Behind the inlet of an underwater spa cleaner, seven of these hang side by side at a pitch of 23.5 mm and keep the suction at the front; each must fall by its own weight in water and lift over seams, whether the robot drives forwards or backwards. They share a steel rod of 4 mm diameter, 12.5 mm above the floor, over which 2 mm wide props stand at two joints between neighbours. Measured from the rod's axis, a wall stands 4.5 mm ahead and from 1.1 mm above the axis leans back to meet the roof 0.7 mm behind it, a stop face 4.7 mm behind (from 3.6 mm above the axis upwards), a roof 9.5 mm above and the hull 25 mm behind; 210,000 are needed a year, for chlorinated water at 40 °C.

The flap has no spring, so it must sink: acetal, at 1.4 times the density of water, does, and it slides on a wet steel rod. At this number it is injection moulded, drawn along the rod from its middle, so the bore needs no slides.

The blade is 1.8 mm thick and 22.9 mm wide, which leaves 0.6 mm to its neighbour. Seen from the side it is a shallow V: it slopes down behind the rod to 2 mm above the floor, then up again, so a seam lifts it from either direction. A short heel above the rod meets the stop face and sets that height. Lifted by 33°, the tail reaches the roof.

The knuckle is only 8.5 mm wide, which leaves the rod free for the props. Its bore of 4.25 mm gives 0.25 mm of play and opens slightly to both ends.

CAD program (CadQuery, mm):

```python
"""Flap. Acetal, which sinks, so that it hangs on its stop, 2 mm above the floor; drawn about its rod, which lies along x."""

import math
import cadquery as cq


def slope(angle):
    return math.tan(math.radians(angle))


def polar(centre, radius, angle):
    return centre[0] + radius * math.cos(math.radians(angle)), centre[1] + radius * math.sin(math.radians(angle))


RIB = 1.6
FINE_DRAFT = 0.6
GAP = 0.3
SIDES = (-1, 1)
FLAP_PITCH = 23.5
FLAP_THICK = 1.8
KNUCKLE_WIDE = 8.5
KNUCKLE_R = 4.2
FLAP_LINE = [(-2.9, -1.5), (-2.2, -3.2), (11, -10.6), (22.2, -4.3)]  # from the rod
HEEL = 6.4
HEEL_LEAN = 40
ROD_D = 4


def bend(before, corner, after, radius):
    """Start, middle and end of the arc that rounds a corner."""
    corner = cq.Vector(*corner)
    back = (cq.Vector(*before) - corner).normalized()
    ahead = (cq.Vector(*after) - corner).normalized()
    half = back.getAngle(ahead) / 2
    reach = radius / math.tan(half)
    middle = corner + (back + ahead).normalized() * (radius / math.sin(half) - radius)
    return [(p.x, p.y) for p in (corner + back * reach, middle, corner + ahead * reach)]


def bore(way, d, depth, draft):
    """A drafted hole into one end of the knuckle, d across at the tip."""
    root, tip = d / 2 + depth * slope(draft), d / 2
    return cq.Solid.makeCone(
        root, tip, depth, pnt=cq.Vector(way * KNUCKLE_WIDE / 2, 0, 0), dir=cq.Vector(-way, 0, 0)
    )


def funnel(way, d, depth):
    """The lead-in of a hole d across."""
    return bore(way, d - depth, 1.5 * depth, 45)


first = bend(*FLAP_LINE[:3], 2)
second = bend(*FLAP_LINE[1:], 7)
flap = (
    cq.Workplane("YZ")
    .moveTo(*FLAP_LINE[0])
    .lineTo(*first[0])
    .threePointArc(first[1], first[2])
    .lineTo(*second[0])
    .threePointArc(second[1], second[2])
    .lineTo(*FLAP_LINE[-1])
    .offset2D(FLAP_THICK / 2)
    .extrude((FLAP_PITCH - 0.6) / 2, both=True, taper=FINE_DRAFT)
)

knuckle = (
    cq.Sketch()
    .circle(KNUCKLE_R)
    .polygon([
        (0.1 - KNUCKLE_R, -0.1), (-3.9, -6.4), (-0.2, -7), (0.2, -4.6), (4, -6.6), (KNUCKLE_R - 0.1, 0.5),
        (0.1 - KNUCKLE_R, -0.1),
    ])
    .push([polar((0, 0), HEEL / 2, 90 - HEEL_LEAN)])
    .rect(HEEL, RIB, angle=90 - HEEL_LEAN)  # heel that meets the stop
    .reset()
    .clean()
)
flap = flap.union(
    cq.Workplane("YZ").placeSketch(knuckle).extrude(KNUCKLE_WIDE / 2, both=True, taper=FINE_DRAFT)
)

for way in SIDES:
    flap = flap.cut(bore(way, ROD_D + 0.25, KNUCKLE_WIDE / 2, FINE_DRAFT))
    flap = flap.cut(funnel(way, ROD_D + 0.3, GAP))

result = flap
```
